A robot's vertical drive stays at its height and moves the arm by a toothed belt, clamped to the arm at both ends: a pulley in front, and behind it two rollers that wrap the belt round it. This part holds the reducer and one end of each roller's axle. A second plate, not part of this job, holds the other ends.

- Datum: z = 0 top of the slide plate (12 mm aluminium), x = 0 the belt's middle, y = 0 the pulley's axis, with the rollers at +y.
- Pulley axis at z = 66. Roller axes at y = 45.5, z = 42 and 90. The rollers are 40 mm across and end at x = 18. Axle ends are flat at x = 20, with an M5 thread.
- Reducer flange at x = 32: 90 mm across, 68 mm spigot 5 mm long, four M6 threads on an 80 mm circle. The pulley's 34 mm hub reaches into the mount.
- The slide plate offers y = -47 to 60, with access from below. A belt clamp comes down to z = 120, and to z = 105 if the arm overruns and squeezes its damper fully. The clamp lies behind y = 59; its screw heads reach forward to y = 54, and begin 3.75 mm above its lower edge.
- Belt pull on the pulley: 1,400 N. Net force on the drive: 1,413 N, up or down.
- 300 a year.

Pulley and rollers must keep their distances, because these set how far the belt wraps. I therefore put the reducer's seat and both roller holes in one plate, 12 mm thick and milled from 6061.

It measures 103 x 107 mm, inside the slide plate's room and 13 mm below the belt clamp. In a full overrun the clamp passes 1 mm behind the plate, and its screw heads stop 1.75 mm above it. Its lower front edge then misses the upper roller by only 0.2 mm, and the plate's M6 screws have 0.3 mm of play in their holes, so the two may touch. The clamp needs a 1 mm chamfer on that edge, which leaves 0.9 mm. A 68.02 mm bore, 5.5 mm deep, centres the reducer, and a 38 mm hole clears the pulley's hub. The M6 heads are sunk 5.5 mm from the pulley side; they stand 0.5 mm proud and miss the rollers' ends by 1.5 mm. The front corner is rounded to 24 mm and still leaves 5 mm of metal round the nearest counterbore.

The rollers' M5 screws are countersunk on the reducer's side. Their heads lie flush and miss its flange by 0.8 mm.

Two M6 threads in the lower edge take screws from below. With 1,413 N upward at the belt and two plates sharing it, the rear screw sees about 0.9 kN.

The part in FreeCAD (millimetres):

```python
"""Lift bracket, drawn in its place on the robot: the brief's datum lies at x = -30, y = -389, z = 696, and the axes point the same way."""

import math
import FreeCAD as App
import Part
from FreeCAD import Vector

CHEEK_T = 12
LEAD_IN = 0.5
BELT_T = 1.5
ROLLER_D = 40
ROLLER_GAP = 40
ROLLER_SPREAD = 24
ANCHOR_T = 12
SLIDE_Z0 = 684
SLIDE_Z1 = 696
SLIDE_Y0 = -436
LIFT_Y, LIFT_Z, LIFT_CHEEK_FRONT, LIFT_CHEEK_TOP, MOUTH_Y = -389, 762, SLIDE_Y0 + 2, 803, -328
COLUMN_X = -30
STAGE1_Y0 = -310
GEAR_SPIGOT, GEAR_CIRCLE, GEAR_M, GEAR_OUT = 68, 80, 6, 22
GEAR_SPIGOT_L = 5
UP, LEFT = Vector(0, 0, 1), Vector(-1, 0, 0)
PITCH = {5: 0.8, 6: 1}
CLEAR = {5: 5.5, 6: 6.6}
SINK = {5: 9.5, 6: 11}


def both(size, about=0):
    return (about - size, about + size)


def drill(d, depth, mouth, way):
    return Part.makeCylinder(d / 2, depth, mouth, way)


def seat(d, depth, mouth, way):
    """A bore with a lead-in chamfer."""
    lead_in = Part.makeCone(d / 2 + LEAD_IN, d / 2, LEAD_IN, mouth, way)
    return [drill(d, depth, mouth, way), lead_in]


def sunk_hole(m, grip, mouth, way):
    """A clearance hole with a countersink for the screw's head."""
    sink = Part.makeCone(1.12 * m, 0.5 * m, 0.62 * m, mouth, way)
    return [drill(CLEAR[m], grip, mouth, way), sink]


def tapped(m, length, grip, mouth, way):
    """The screw's thread, blind with room for the tap."""
    pitch = PITCH[m]
    depth = math.ceil(length - grip + 2 * pitch)
    return [drill(m, depth, mouth, way), drill(m - pitch, depth + math.ceil(2 * pitch), mouth, way)]


CHEEK_OUT = ROLLER_GAP / 2 + CHEEK_T
ROLLER_RISE = BELT_T + ROLLER_D / 2
SLIDE_T = SLIDE_Z1 - SLIDE_Z0
LIFT_BELT_Y = STAGE1_Y0 - ANCHOR_T
OUT_X = COLUMN_X + CHEEK_OUT
LIFT_DRIVE = Vector(OUT_X, LIFT_Y, LIFT_Z)

cheek = Part.makeBox(
    CHEEK_T,
    MOUTH_Y - 3 - LIFT_CHEEK_FRONT,
    LIFT_CHEEK_TOP - SLIDE_Z1,
    Vector(COLUMN_X + ROLLER_GAP / 2, LIFT_CHEEK_FRONT, SLIDE_Z1),
)
for y, radius in ((MOUTH_Y - 3, 4), (LIFT_CHEEK_FRONT, 24)):
    corner = [
        e for e in cheek.Edges
        if abs(e.CenterOfMass.y - y) < 1e-3 and abs(e.CenterOfMass.z - LIFT_CHEEK_TOP) < 1e-3
    ]
    cheek = cheek.makeFillet(radius, corner)

cuts = []

# Roller axle screws
for z in both(ROLLER_SPREAD, LIFT_Z):
    cuts += sunk_hole(5, CHEEK_T, Vector(OUT_X, LIFT_BELT_Y - ROLLER_RISE, z), LEFT)

# Screws from the slide
for y in (-415, -345):
    cuts += tapped(6, 25, SLIDE_T, Vector(OUT_X - CHEEK_T / 2, y, SLIDE_Z1), UP)

# Reducer seat, with its screws' heads sunk in the inner side
cuts += seat(GEAR_SPIGOT + 0.02, GEAR_SPIGOT_L + 0.5, LIFT_DRIVE, LEFT)
cuts.append(drill(GEAR_OUT + 16, CHEEK_T, LIFT_DRIVE, LEFT))
grip = GEAR_SPIGOT_L + 1.5
for y in both(GEAR_CIRCLE / math.sqrt(8), LIFT_Y):
    for z in both(GEAR_CIRCLE / math.sqrt(8), LIFT_Z):
        cuts.append(drill(CLEAR[GEAR_M], grip, Vector(OUT_X, y, z), LEFT))
        cuts.append(drill(SINK[GEAR_M], CHEEK_T, Vector(OUT_X - grip, y, z), LEFT))

for tool in cuts:
    cheek = cheek.cut(tool)

result = cheek.removeSplitter()
Part.show(result)
```
